A driver board sits in a round, dry, sealed housing on an underwater vehicle. It must come out together with the housing's end cap, so it needs a carrier.

- Housing: 64 mm bore, with 124 mm free ahead of the cap's inner face.
- Cap: two M3 threads, 8 mm deep, 20 mm apart and 12 mm below the housing's axis.
- Board: 50 × 104 mm and 1.6 mm thick. Its four fixing holes are 22 mm apart across and 94 mm apart along.
- The board stands on 8 mm press-in standoffs that need 4.2 mm holes. Their length counts from the far face of the sheet they are pressed into. The board's underside is 16.28 mm below the axis.
- Leave 14 mm between cap and board for leads.
- Five a year.

The board has to hang from the cap alone, so the carrier is a small cantilever: one strip of 2.28 mm 5052-H32 sheet, laser cut and folded once. This alloy takes the 2.5 mm inside bend without cracking. In a dry housing it needs no coating.

The shelf's top lies 22 mm below the axis and its underside 24.28 mm. The 8 mm standoffs start at the underside, so the board stands 5.72 mm above the shelf and 16.28 mm below the axis, as it should. So low in a round bore there is little width. At 36 mm wide, the shelf's lower corners are 30.2 mm from the axis and clear the 32 mm bore radius by 1.8 mm. The 50 mm board overhangs it, higher up where the bore is wider.

The shelf is 120 mm long: 14 for leads, 104 for the board and 2 at the tip. That leaves 4 mm at the housing's end. A tab 16 mm high takes the two M3 screws. The holes are drilled in a jig after folding, so the bend's tolerance doesn't shift the board.

The model, in build123d:

```python
"""Shelf for the driver board. Its underside is z = 0, 24.28 below the housing's axis; y runs from the free tip at 0 to the cap's inner face at 120."""

from collections import namedtuple
from math import hypot, radians, tan
from build123d import *

Y = Vector(0, 1, 0)
Z = Vector(0, 0, 1)
O = Vector(0, 0, 0)
T_SHEET = 2.28
SHEET_R = 2.5
BOARD_EDGE = 5
CAN_SPIGOT = 16
ARM_BOARD, POD_SHELF_DROP, POD_SHELF_W, POD_BOARD_GAP = (50, 104), 22, 36, 14
PITCH = {2: 0.4, 2.5: 0.45, 3: 0.5, 4: 0.7, 5: 0.8, 6: 1, 8: 1.25, 10: 1.5, 12: 1.75}
CLEAR = {2: 2.4, 3: 3.4, 4: 4.5, 5: 5.5, 6: 6.6, 8: 9}
Bore = namedtuple("Bore", "at along d depth size thread pitch sink counter ream", defaults=(0, 0, 0, 0, None, False))
Bend = namedtuple("Bend", "start end angle radius")  # the flange lies to the left of start-end


def plain(at, along, d, depth, **more):
    """A drilled hole; depth is that of its full diameter."""
    return Bore(Vector(at), Vector(along).normalized(), d, depth, **more)


def tapped(at, along, size, thread, pitch=None):
    """A tapped hole, drilled three pitches deeper than its thread."""
    pitch = pitch or PITCH[size]
    return plain(at, along, round(size - pitch + 0.01, 1), thread + 3 * pitch, size=size, thread=thread, pitch=pitch)


def at(origin=O, z=Z, x=None):
    """A place: its origin, its z axis and, where it matters, its x axis."""
    return Location(Plane(Vector(origin), x_dir=x, z_dir=z))


def chamfered(points):
    """The corners of an outline; a third number chamfers that corner."""
    out = []
    for before, p, after in zip(points[-1:] + points[:-1], points, points[1:] + points[:1]):
        if len(p) == 2:
            out.append(p)
            continue
        for q in (before, after):
            share = p[2] / hypot(q[0] - p[0], q[1] - p[1])
            out.append((p[0] + (q[0] - p[0]) * share, p[1] + (q[1] - p[1]) * share))
    return out


def outline(points, plane=Plane.XY, radius=0):
    """A closed sketch through the points, with rounded corners if a radius is given."""
    points = chamfered(list(points))
    if sum(a[0] * b[1] - a[1] * b[0] for a, b in zip(points, points[1:] + points[:1])) < 0:
        points.reverse()
    with BuildSketch(plane) as sketch:
        Polygon(*points, align=None)
        if radius:
            fillet(sketch.vertices(), radius)
    return sketch.sketch


def drill(bores):
    """Cuts the holes, each with its drill point, thread, countersink and counterbore."""
    cutters = []
    for b in bores:
        side = [(b.d / 2, -b.depth), (0, -b.depth - 0.3 * b.d)]
        if b.size:
            side = [(b.size / 2, 0), (b.size / 2, -b.thread), (b.d / 2, -b.thread), *side]
        elif b.sink:
            side = [(b.sink / 2, 0), (b.d / 2, (b.d - b.sink) / 2), *side]
        elif b.counter:
            side = [(b.counter[0] / 2, 0), (b.counter[0] / 2, -b.counter[1]), (b.d / 2, -b.counter[1]), *side]
        else:
            side = [(b.d / 2, 0), *side]
        half = Face(Wire.make_polygon([(r, 0, z) for r, z in [(0, 0), *side]]))
        cutters.append(Solid.revolve(half, 360, Axis.Z).moved(at(b.at, -b.along)))
    add(cutters, mode=Mode.SUBTRACT)


def pierce(holes, mode=Mode.SUBTRACT):
    """Round holes (x, y, d) in the sketch that is being drawn."""
    for x, y, d in holes:
        with Locations((x, y)):
            Circle(d / 2, mode=mode)


def blank(points, holes=(), radius=0, seats=()):
    """A flat outline with rounded corners, its holes and the hollow seats (x, y, d) that lie on tubes."""
    with BuildSketch() as sketch:
        add(outline(points, radius=radius))
        pierce([*holes, *seats])
    return sketch.sketch


def k_factor(radius, t):
    return 0.38 if radius <= t else 0.43 if radius <= 3 * t else 0.5


def allowance(angle, radius, t):
    return radians(abs(angle)) * (radius + k_factor(radius, t) * t)


def bend_gain(angle, radius, t):
    """How much shorter the flat is than the two legs, measured in mid-sheet to their corner."""
    return 2 * (radius + t / 2) * tan(radians(abs(angle)) / 2) - allowance(angle, radius, t)


def stations(legs, angles, radius, t):
    """Where the bend lines of a strip lie in the flat, and its length."""
    gains, places = [0, *(bend_gain(a, radius, t) for a in angles), 0], [0]
    for leg, before, after in zip(legs, gains, gains[1:]):
        places.append(places[-1] + leg - (before + after) / 2)
    return places[1:]


def fold(flat, t, bends):
    """Thickens a flat pattern and folds it along its bends, listed from the base outward."""
    flat, moves, zones, solids = flat.face(), [], [], []
    for bend in bends:
        start, end, width = Vector(bend.start), Vector(bend.end), allowance(bend.angle, bend.radius, t)
        along = (end - start).normalized()
        left = Z.cross(along)
        near = [p - left * width / 2 for p in (start, end)]
        hinge = Axis(near[0] + Z * (t + bend.radius if bend.angle > 0 else -bend.radius), along)
        zones.append(Face(Wire.make_polygon([near[0] - along / 10, near[1] + along / 10, near[1] + along / 10 + left * width, near[0] - along / 10 + left * width])))
        moves.append((start, left, Pos(hinge.position) * Location(O, along, bend.angle) * Pos(-hinge.position - left * width)))
        edge = Face(Wire.make_polygon([near[0], near[1], near[1] + Z * t, near[0] + Z * t]))
        solids.append(((near[0] + near[1]) / 2, Solid.revolve(edge, abs(bend.angle), hinge if bend.angle > 0 else -hinge)))
    solids += [(face.center(), Solid.extrude(face, Z * t)) for face in flat.cut(*zones).faces()]
    folded = []
    for centre, solid in solids:
        for start, left, move in reversed(moves):
            solid = solid.moved(move) if (centre - start).dot(left) > 0 else solid
        folded.append(solid)
    add(folded)


ARM_BOARD_HOLES = [(x, j * (ARM_BOARD[1] / 2 - BOARD_EDGE)) for x, j in ((-11, -1), (11, -1), (-11, 1), (11, 1))]
POD_SHELF_HOLES = [tapped((x, -POD_SHELF_DROP + 10, CAN_SPIGOT), -Z, 3, 8) for x in (-10, 10)]
POD_SHELF_FLAT = stations((POD_BOARD_GAP + ARM_BOARD[1] + 2 - T_SHEET / 2, 16 + T_SHEET / 2), (90,), SHEET_R, T_SHEET)
POD_SHELF_L = POD_BOARD_GAP + ARM_BOARD[1] + 2
POD_SHELF_BENDS = [Bend((-POD_SHELF_W / 2, POD_SHELF_FLAT[0]), (POD_SHELF_W / 2, POD_SHELF_FLAT[0]), 90, SHEET_R)]
POD_SHELF_BORES = [*(plain((x, ARM_BOARD[1] / 2 + 2 + y, T_SHEET), -Z, 4.2, T_SHEET + 1) for x, y in ARM_BOARD_HOLES),
                   *(plain((b.at.X, POD_SHELF_L, T_SHEET + 10), -Y, CLEAR[3], T_SHEET + 1) for b in POD_SHELF_HOLES)]


def flat_pod_shelf():
    return blank([(-POD_SHELF_W / 2, 0, 2), (POD_SHELF_W / 2, 0, 2), (POD_SHELF_W / 2, POD_SHELF_FLAT[1], 2), (-POD_SHELF_W / 2, POD_SHELF_FLAT[1], 2)])


flat = flat_pod_shelf()
t = T_SHEET
bends = POD_SHELF_BENDS
bores = POD_SHELF_BORES

with BuildPart() as part:
    fold(flat, t, bends)
    if bores:
        drill(bores)

result = part.part
```
